Behind a robot's turning column a curved steel cover hides a cable conduit, and this part is the fender that takes a knock before the cover does. The cover's outside radius about the column's axis is 438 mm, and it stands 125 mm high from its lower edge; the fender protects the stretch that lies 100 to 280 mm to one side of the column's middle plane. It must bear 300 N on the middle of its rear and stay within 600 mm of the axis, in oily dust, for 800 robots a year.

A fender needs a wall that stands off the cover and two sides that carry it. One blank of 3 mm DC01, laser cut and folded twice, gives all three, and its sides weld to the cover.

The rear wall is 180 mm wide and stands 460 mm behind the axis. Because the cover curves away, the sides differ: 34 mm deep near the middle plane and 121 mm at the outer end. The deep side runs down to the cover's lower edge, so its weld has the full 125 mm.

The wall covers heights from 80 to 145 mm. As a beam on two supports, 300 N over 174 mm gives 13 N m on 97.5 mm³, or 134 MPa, which DC01 just bears.

The deep side's lower edge starts to slope down 12 mm from the rear, past the bend's 6 mm outer radius, so both folds stay short and straight.

The model, in CadQuery:

```python
"""Conduit guard. Its origin lies on the rear wall's outer face, midway between the sides and level with the cover's lower edge; x runs toward the column's middle plane, y up and z forward to the cover."""

import math
import cadquery as cq

COLUMN_PLATE = 870
SLOT_COVER_HIGH, SLOT_COVER_T = 125, 3

# shields the conduit behind the slot cover
GUARD_REAR = -460
GUARD_SIDES = (-280, -100)
GUARD_T = 3
GUARD_WALL = (80, 145)
GUARD_SLOPE = 52


def channel(wide, high, t):
    """The section of a sheet bent to a U, with an inside radius of one thickness."""
    a, b = wide / 2, wide / 2 - t
    return (
        cq.Workplane("XZ")
        .moveTo(-a, high)
        .lineTo(-a, 2 * t)
        .tangentArcPoint((2 * t, -2 * t))
        .lineTo(a - 2 * t, 0)
        .tangentArcPoint((2 * t, 2 * t))
        .lineTo(a, high)
        .lineTo(b, high)
        .lineTo(b, 2 * t)
        .tangentArcPoint((-t, -t))
        .lineTo(t - b, t)
        .tangentArcPoint((-t, t))
        .lineTo(-b, high)
        .close()
    )


GUARD_WIDE = GUARD_SIDES[1] - GUARD_SIDES[0]


def guard_cheeks():
    """Corners of the deep and the shallow cheek, forward from the rear wall and up. Both end on the slot cover."""
    (low, high), radius = GUARD_WALL, COLUMN_PLATE / 2 + SLOT_COVER_T
    long, short = (-GUARD_REAR - math.sqrt(radius ** 2 - y ** 2) for y in (GUARD_SIDES[0] + GUARD_T, GUARD_SIDES[1]))
    return [(12, low), (GUARD_SLOPE, 0), (long, 0), (long, SLOT_COVER_HIGH), (GUARD_SLOPE, high)], [(short, high), (short, low)]


(low, high), (long, short) = GUARD_WALL, guard_cheeks()
side = cq.Plane(origin=(0, 0, 0), xDir=(0, 0, 1), normal=(-1, 0, 0))

deep = cq.Workplane(side).polyline([(0, low), *long, (0, high)]).close().extrude(GUARD_WIDE)
shallow = cq.Workplane(side).polyline([(0, high), *short, (0, low)]).close().extrude(-GUARD_WIDE)
guard = deep.union(shallow).intersect(channel(GUARD_WIDE, GUARD_WIDE, GUARD_T).extrude(-high), clean=True)

result = guard
```
